- Stiffens the free outer edge of the sheet that keeps a pallet's load from sliding back onto a forklift's mast.
- Datum, forks down: y forward from the truck's rear, z up from the floor, x from the centreline, mm.
- Sheet: 3 thick, its edge at x 514, its front face at y 1500, from z 270 to z 1600. At the top it is folded back to y 1420.
- The sheet is carried at x 360, so 154 of it stands out.
- Nothing may stand before the sheet's front face, or pallets won't seat.
- The load wheel's tyre, x 390 to 490, reaches up to z 250.
- Load: up to 2 kN over the whole sheet, when the truck brakes.
- People walk past it. 300 a year.

A 3 mm sheet that stands out 154 mm would flap and dent. The edge needs depth, and only the room behind the sheet is free.

The wing is a flat strip of 6 mm S235, 85 mm deep and 1,340 high, welded on edge to the sheet. On edge it has about 300,000 mm⁴; the loose strip of sheet has some 350. Its front edge is flush with the sheet's face at y 1500. It ends 5 mm past the sheet at top and bottom, which leaves a ledge for the weld, and stays 15 mm above the tyre's top.

Five slots, 50 x 28, lie on the strip's middle line, where bending stresses it least; they take out some weight for almost no stiffness.

The laser cuts it in one pass and no bend is needed. Corners are rounded by 4 to 15 mm and the edges broken by 0.3, since it stands at hand height.

The model, in FreeCAD:

```python
"""Backrest wing. Stiffens the panel's edge from behind; nothing stands before the forks' faces.

y and z are the truck's, forks down; x = 0 is the middle of the wing's thickness, which stands 517 from the truck's centreline.
"""

import FreeCAD as App
import Part
from FreeCAD import Vector
import math

EDGE_BREAK = 0.3  # cut edges that a hand meets are brushed where the piece is too large to tumble
FACE_Y = 1500
FORK_T = 40
FORK_BAR_T = 40
BAR_Y = FACE_Y - FORK_T - FORK_BAR_T
REST_TOP = 1600
WING_T = 6
WING_LOW = 265
REST_BACK = BAR_Y - 5


def outline(*points):
    """Sketches a polygon through (u, v, corner radius)."""
    corners = [Vector(u, v, 0) for u, v, r in points]
    arcs = []
    for i, corner in enumerate(corners):
        r = points[i][2]
        back = (corners[i - 1] - corner).normalize()
        ahead = (corners[(i + 1) % len(corners)] - corner).normalize()
        half = back.getAngle(ahead) / 2
        start = corner + back * (r / math.tan(half))
        middle = corner + (back + ahead).normalize() * (r / math.sin(half) - r)
        end = corner + ahead * (r / math.tan(half))
        arcs.append((start, middle, end))
    edges = []
    for i, arc in enumerate(arcs):
        edges.append(Part.LineSegment(arcs[i - 1][2], arc[0]).toShape())
        edges.append(Part.Arc(*arc).toShape())
    return Part.Face(Part.Wire(edges))


def slot(u, v, length, width):
    """Sketches a slot about (u, v), its overall length along v."""
    r = width / 2
    low = v - length / 2 + r
    high = v + length / 2 - r
    return Part.Face(Part.Wire([
        Part.LineSegment(Vector(u + r, low, 0), Vector(u + r, high, 0)).toShape(),
        Part.Arc(Vector(u + r, high, 0), Vector(u, high + r, 0), Vector(u - r, high, 0)).toShape(),
        Part.LineSegment(Vector(u - r, high, 0), Vector(u - r, low, 0)).toShape(),
        Part.Arc(Vector(u - r, low, 0), Vector(u, low - r, 0), Vector(u + r, low, 0)).toShape(),
    ]))


def break_edges(piece, t, size):
    """Chamfers the outline and the openings of a plate t thick about x = 0, on both faces."""
    rims = [edge for edge in piece.Edges if abs(abs(edge.CenterOfMass.x) - t / 2) < 1e-4]
    return piece.makeChamfer(size, rims)


def lengthwise(t):
    """The sketch plane (y, z) of a plate that is t thick about x = 0."""
    return App.Placement(Vector(-t / 2, 0, 0), App.Rotation(Vector(1, 1, 1), 120))


wing = outline(
    (REST_BACK, WING_LOW, 15), (FACE_Y, WING_LOW, 4), (FACE_Y, REST_TOP + 5, 4), (REST_BACK, REST_TOP + 5, 8)
).extrude(Vector(0, 0, WING_T))
for k in range(5):
    opening = slot((REST_BACK + FACE_Y) / 2, REST_TOP - 335 - 185 * k, 50, 28)
    wing = wing.cut(opening.extrude(Vector(0, 0, WING_T)))
wing = wing.transformed(lengthwise(WING_T).toMatrix())
wing = break_edges(wing, WING_T, EDGE_BREAK)

result = wing
Part.show(result)
```
